The door covers a switch mechanism in a control box whose front spans x ±247.5 and z -200 to +410, measured in mm from the switch's shaft. Through it the operator must reach two operating shafts at (94, ±116) with a 25 mm round lever socket, and a 28 mm square trip button at (137, -145). He must also see a 32 mm pointer at (0, 0), a 63 mm gauge at (-115, -21) and a small sight at (24, -103). A snap-in indicator needs a 68 × 32 opening at (-115, -90). Two corner hinges, 14 wide and 28 high, have their pins at x 245, z -100 and +310, with an M5 stud 23 mm further in; the lock barrel, 19 mm with 16 mm flats, sits at (-198, 103). The shafts end 13 mm ahead of the box. A shutter that bars one socket or the other turns in front of them, up to 16.8 mm ahead of the box; the pointer sits on it and reaches 18.8 mm, its screw 22.5 mm. Indoor use; 600 doors a year.

The shafts stand 13 mm ahead of the box, so the door has to be a pan. I fold 2 mm DC01 with 20 mm rims on all four sides, which leaves 5 mm between the shaft ends and the sheet, but only 1.2 mm between the shutter and the sheet, and stiffens the edges. The pointer turns inside its hole. The leaf is 490 × 588 mm, 2.5 mm inside the box at each side.

All openings are laser cut in the flat:
- 28 mm for each lever socket, 1.5 mm of play all round, with an 8 × 36 mm slot across it
- 31 × 30 mm for the button
- 66 mm for the gauge and 38 mm for the pointer
- 68 × 32 mm for the indicator and 13 × 9 mm for the sight
- a 19.3 mm hole with 16.3 mm flats, so the lock cannot turn

The hinge bodies take the place of the door's edge, so two notches 14.2 × 28.4 mm are cut through face and rim. Hinge studs press into 5 mm holes and are masked when the door is powder coated.

The model, in CadQuery:

```python
"""Load door.

The origin is the middle of the leaf's front face, 104 mm above the switch's shaft; y points up and z at the operator.
GAUGE_AT, LOAD_AT, EARTH_AT and TRIP_BUTTON_AT count from the shaft, all other heights from the floor.
"""

import math

import cadquery as cq

NARROW = 500
T = 2  # sheet; every bend has an inside radius of one thickness
DOOR_D, DOOR_Z, DOOR_IN = 20, (1250, 1838), 5
HINGE_Z = (1340, 1750)
HINGE_W = 14
HINGE_H = 28
LOCK_IN = 47
LOCK_BARREL = 19
LOCK_FLATS = 16
SWITCH_LOCK_Z = 1543
INDICATOR_AT = (-115, 1350)
INDICATOR_CUT = (68, 32)
SOCKET_HOLE = 28
SIGHT_AT = (24, 1337)
SWITCH_Z = 1440
GAUGE_AT = (-115, -21)
GAUGE_D = 63
LOAD_AT, EARTH_AT, TRIP_BUTTON_AT = (94, -116), (94, 116), (137, -145)
BUTTON_CAP = 28
HINGE_STUD = 23

across, up = NARROW / 2 - DOOR_IN, (DOOR_Z[1] - DOOR_Z[0]) / 2
middle = sum(DOOR_Z) / 2


def on_switch(point):
    return point[0], SWITCH_Z + point[1]


def flanges(plane, reach, length):
    """A pair of flanges folded down, with their outer faces at reach on either side."""
    root = reach - 2 * T
    s = math.sqrt(0.5)
    flange = (
        cq.Workplane(plane)
        .moveTo(root, 0)
        .threePointArc((root + 2 * T * s, -2 * T + 2 * T * s), (reach, -2 * T))
        .lineTo(reach, -DOOR_D)
        .lineTo(reach - T, -DOOR_D)
        .lineTo(reach - T, -2 * T)
        .threePointArc((root + T * s, -2 * T + T * s), (root, -T))
        .close()
        .extrude(length / 2, both=True)
    )
    return flange.union(flange.rotate((0, 0, 0), (0, 0, 1), 180))


# folded sheet, open at the corners
width, height = 2 * across - 4 * T, 2 * up - 4 * T
door = (
    cq.Workplane("XY")
    .rect(width, height)
    .extrude(-T)
    .union(flanges("XZ", across, height))
    .union(flanges("YZ", up, width))
)

# hinges
hinge_y = [z - middle for z in HINGE_Z]
notches = (
    cq.Workplane("XY")
    .pushPoints([(across - (HINGE_W + 0.2) / 2, y) for y in hinge_y])
    .rect(HINGE_W + 0.2, HINGE_H + 0.4)
    .extrude(-DOOR_D)
)
studs = (
    cq.Workplane("XY")
    .pushPoints([(across - HINGE_STUD, y) for y in hinge_y])
    .circle(5 / 2)
    .extrude(-3 * T)
)
door = door.cut(notches).cut(studs)

# openings, placed by their height on the switchboard
sockets = [on_switch(LOAD_AT), on_switch(EARTH_AT)]
door = (
    door.copyWorkplane(cq.Workplane("XY", origin=(0, -middle, 0)))
    .pushPoints([on_switch(GAUGE_AT)])
    .circle((GAUGE_D + 3) / 2)
    .cutBlind(-T)
    .pushPoints([on_switch((0, 0))])
    .circle(38 / 2)  # position indicator
    .cutBlind(-T)
    .pushPoints(sockets)
    .circle(SOCKET_HOLE / 2)
    .cutBlind(-T)
    .pushPoints(sockets)
    .rect(8, 36)
    .cutBlind(-T)
    .pushPoints([on_switch(TRIP_BUTTON_AT)])
    .rect(BUTTON_CAP + 3, BUTTON_CAP + 2)
    .cutBlind(-T)
    .pushPoints([INDICATOR_AT])
    .rect(*INDICATOR_CUT)
    .cutBlind(-T)
    .pushPoints([SIGHT_AT])
    .rect(13, 9)
    .cutBlind(-T)
)

# double-D hole for the lock
r, flat = (LOCK_BARREL + 0.3) / 2, (LOCK_FLATS + 0.3) / 2
half = math.sqrt(r**2 - flat**2)
lock = (
    cq.Workplane("XY", origin=(LOCK_IN - across, SWITCH_LOCK_Z - middle, 0))
    .moveTo(-half, -flat)
    .lineTo(half, -flat)
    .threePointArc((r, 0), (half, flat))
    .lineTo(-half, flat)
    .threePointArc((-r, 0), (-half, -flat))
    .close()
    .extrude(-T)
)

result = door.cut(lock)
```
